Job: the moving rear part of a drone's fin, swinging 25° each way.

Datum: top of the hinge line, which is 193 mm long and leans so that its foot is 48 mm further forward. Sizes in mm.

- Fin: its opening is 191 high. Its rear wall stands 2.3 ahead of the hinge line. The fin is 12.7 thick at mid-height there, and the rudder continues its sides to a trailing edge 39 behind the line at the top and 69 at the foot.
- Two bought hinges, 22 and 170 down the line: barrel 3.8 in diameter and 6 wide, with a leg 3 in diameter reaching 12 aft. Their pins draw out downward, along the line.
- Pushrod: a fork with a 2.2 gap and a 2 mm pin, running in a brass bush 3 in diameter. Its eye is 155.5 down the line, 18 to the right and 1.8 aft.

Air load at 20 m/s is 0.07 N m; a stalled servo can push the eye with 50 N. Outdoors, in rain. One each, 50 a year.

A light, stiff shell with a lever on one side is wanted, and PA12 powder printing makes both together. It is painted for outdoor use.

- The nose is round, 1.9 mm in radius about the hinge line, so it keeps 0.4 mm from the fin's wall at any angle. Behind it both sides are bevelled, so neither touches the fin at 25°.
- The walls are 0.9 mm. The hollow is open at top and foot, where powder falls out, and the thin trailing edge is solid.
- The lever is a 2 mm blade that fits the 2.2 mm fork. A 3.1 mm hole takes the brass bush. A solid rib, 4 mm wide, stands behind it and spreads the 50 N into both sides.
- Each hinge has a notch and a 3.2 mm hole, 12.5 mm deep, in solid material. The notch runs on 7 mm down the hinge line, so the pin can be drawn and the rudder taken off without breaking a bond.
- A 3 mm drain hole runs through the rib, parallel to the hinge line and 44 mm behind it, where the rib lies lowest and the hollow is still 3.7 mm wide. Without it the rib would shut the foot of the upper hollow, which can take in about 30 g of rain at its open top and would hold it behind the hinge line. The water leaves through the lower hollow's open foot.

The part in FreeCAD (millimetres):

```python
"""Rudder, as it stands in the drone: x to the left, y aft, z up. The top of the hinge line is at (0, 1148, 194)."""

import math
import FreeCAD as App
import Part
from FreeCAD import Vector

BOND = 0.05
FIN_FOOT, FIN_TOP = -20, 201
FIN = ((FIN_FOOT, 936, 230), (FIN_TOP, 1065, 123))  # height, nose, chord
FIN_THICK = 0.105
TAIL_OUT, TAIL_IN = 0.5, -0.4  # the printed tail's wall, either side of its core
NOSE_R = 1.9
HINGE_LEG = 3
HINGE_REACH = 12
HINGE_WIDTH = 6
HORN_BUSH = 3
HORN_THICK = 2
RIB_DRAIN_Y, RIB_DRAIN_D = 44, 3  # behind the hinge line, where the rib lies lowest
RUDDER_HINGES = (22, 170)
RUDDER_FOOT, RUDDER_TOP, RUDDER_THROW = (1100, 7), (1148, 194), 25
SERVO_AHEAD = 46
SERVO_ARM = 15
LINK = 47
SERVO_ARM_X = 3.5
SERVO_ALONG, SERVO_DEPTH, SERVO_TILT = 152, 2.7, 3
HORN_REACH = 18


def block(x0, x1, y0, y1, z0, z1):
    return Part.makeBox(x1 - x0, y1 - y0, z1 - z0, Vector(x0, y0, z0))


def bar_x(y, z, x0, x1, d):
    return Part.makeCylinder(d / 2, x1 - x0, Vector(x0, y, z), Vector(1, 0, 0))


def bar_y(x, z, y0, y1, d):
    return Part.makeCylinder(d / 2, y1 - y0, Vector(x, y0, z), Vector(0, 1, 0))


def swept(edges, way):
    return Part.Face(Part.Wire(edges)).extrude(way)


def between(rows, at):
    """The row at that value of the first column, on a straight line between the two given ones."""
    a, b = rows
    return [p + (q - p) * (at - a[0]) / (b[0] - a[0]) for p, q in zip(a, b)]


def steps(a, b, count):
    return [a + (b - a) * k / count for k in range(count + 1)]


def polar(radius, degrees):
    return radius * math.cos(math.radians(degrees)), radius * math.sin(math.radians(degrees))


def skin_point(span, u, side, out=0.0):
    """The point at the fraction u of the chord, on the left (1) or right (-1) side, that far outside the core."""
    _, nose, chord = between(FIN, span)

    def core(u):
        half = 5 * FIN_THICK * (0.2969 * u ** 0.5 - 0.126 * u - 0.3516 * u ** 2 + 0.2843 * u ** 3 - 0.1036 * u ** 4)
        return Vector(chord * side * half, nose + u * chord, span)

    if u < 1e-9:
        normal = Vector(0, -1, 0)
    elif u > 1 - 1e-9:
        normal = Vector(side, 0, 0)
    else:
        way = core(u + 1e-4) - core(max(u - 1e-4, 0))
        normal = Vector(way.y * side, -way.x * side, 0)
        normal.normalize()
    return core(u) + normal * out


def fractions(end=1.0, count=22):
    return [end * (1 - math.cos(t)) for t in steps(0, math.pi / 2, count)]


def spline(points):
    curve = Part.BSplineCurve()
    curve.interpolate(Points=points, Parameters=[float(k) for k in range(len(points))])
    return curve.toShape()


def foil(span, out=0.0, end=1.0):
    left, right = ([skin_point(span, u, side, out) for u in fractions(end)] for side in (1, -1))
    return Part.Wire([spline(left), Part.makeLine(left[-1], right[-1]), spline(right)])


def wing_body(a, b, out=0.0, end=1.0):
    return Part.makeLoft([foil(span, out, end) for span in (a, b)], True, True)


def nose_prism(a, b, up, down):
    """What a control surface may fill, about its hinge along x: a round nose, and a bevel for each throw."""
    top, bottom = Vector(a, *polar(NOSE_R, 179 - up)), Vector(a, *polar(NOSE_R, 181 + down))
    high, low = top + Vector(0, *polar(30, 89 - up)), bottom + Vector(0, *polar(30, down - 89))
    back = Part.makePolygon([top, high, Vector(a, 120, high.z), Vector(a, 120, low.z), low, bottom])
    nose = Part.Arc(bottom, Vector(a, -NOSE_R, 0), top).toShape()
    return swept([nose, *back.Edges], Vector(b - a, 0, 0))


def hinge_notch(x):
    """A surface's room for a hinge and its moving leg; beside it the pin can be drawn, which frees the surface."""
    a, b = x - HINGE_WIDTH / 2 - 0.2, x + HINGE_WIDTH / 2 + 0.2
    return [
        bar_x(0, 0, a, b + HINGE_WIDTH + 1, 2 * NOSE_R + 1.2),
        block(a, b, -5, 0, -3.6, 3.6),
        block(a, b, 0, 4.05, -1.7, 1.7),
        bar_y(x, 0, 0, HINGE_REACH + 0.5, HINGE_LEG + 0.2),
    ]


def hinge_frame(a, b, top):
    """x from a to b along the hinge line, z to the top; the two are square to each other."""
    way = (b - a).normalize()
    return App.Placement(a, App.Rotation(way, top.cross(way), top))


def horn(eye):
    """The lever on a control surface, in its hinge's frame."""
    side = eye.x - HORN_THICK / 2
    corners = [Vector(side, y, z) for y, z in (
        (eye.y - 2.5, eye.z + 1.7),
        (eye.y + 4.5, eye.z + 9),
        (7, -4.5),
        (22, -4.5),
        (eye.y + 11, eye.z + 7),
        (eye.y + 2.1, eye.z - 2.1),
    )]
    tip = Part.Arc(corners[-1], Vector(side, eye.y, eye.z - 3), corners[0]).toShape()
    blade = swept([*Part.makePolygon(corners).Edges, tip], Vector(HORN_THICK, 0, 0))
    return blade.cut(bar_x(eye.y, eye.z, eye.x - 2, eye.x + 2, HORN_BUSH + 2 * BOND))


RUDDER_ENDS = [Vector(0, *end) for end in (RUDDER_TOP, RUDDER_FOOT)]
RUDDER_LENGTH = round((RUDDER_ENDS[1] - RUDDER_ENDS[0]).Length, 1)

hinge, length = hinge_frame(*RUDDER_ENDS, Vector(1, 0, 0)), RUDDER_LENGTH
servo = App.Placement(Vector(SERVO_ALONG, -SERVO_AHEAD, -SERVO_DEPTH), App.Rotation(Vector(1, 0, 0), SERVO_TILT))
arm_eye = servo.multVec(Vector(SERVO_ARM_X, 0, -SERVO_ARM))
horn_eye = Vector(arm_eye.x, arm_eye.y + math.sqrt(LINK ** 2 - (HORN_REACH + arm_eye.z) ** 2), -HORN_REACH)
rib = horn_eye.x


def on_hinge(shape):
    return shape.transformed(hinge.toMatrix())


def surface_room(body, throws, cells, hinges):
    """The hollows of a control surface, between its ribs and behind its nose."""
    solid = [bar_x(0, 0, -100, 500, 2 * NOSE_R + 0.6)]
    for x in hinges:
        solid += [block(x - 4.5, x + 11.5, -5, 4, -9, 9), block(x - 3, x + 3, 0, HINGE_REACH + 2, -20, 20)]
    solid = [on_hinge(part) for part in solid]
    return [body.common(on_hinge(nose_prism(a, b, *throws).translated(Vector(0, 1.1, 0)))).cut(solid) for a, b in cells]


rudder = wing_body(RUDDER_FOOT[1], RUDDER_TOP[1], TAIL_OUT)
rudder = rudder.common(on_hinge(nose_prism(-40, length + 40, RUDDER_THROW, RUDDER_THROW)))
core_body = wing_body(RUDDER_FOOT[1] - 1, RUDDER_TOP[1] + 1, TAIL_IN, 0.92)
cells = ((-40, rib - 2), (rib + 2, length + 40))
rudder = rudder.cut(surface_room(core_body, (RUDDER_THROW,) * 2, cells, RUDDER_HINGES))
rudder = rudder.fuse(on_hinge(horn(horn_eye))).removeSplitter()
rudder = rudder.cut([on_hinge(part) for x in RUDDER_HINGES for part in hinge_notch(x)])
rudder = rudder.cut(on_hinge(bar_x(RIB_DRAIN_Y, 0, rib - 3, rib + 3, RIB_DRAIN_D)))  # lets rain out of the upper hollow

result = rudder.removeSplitter()
Part.show(result)
```
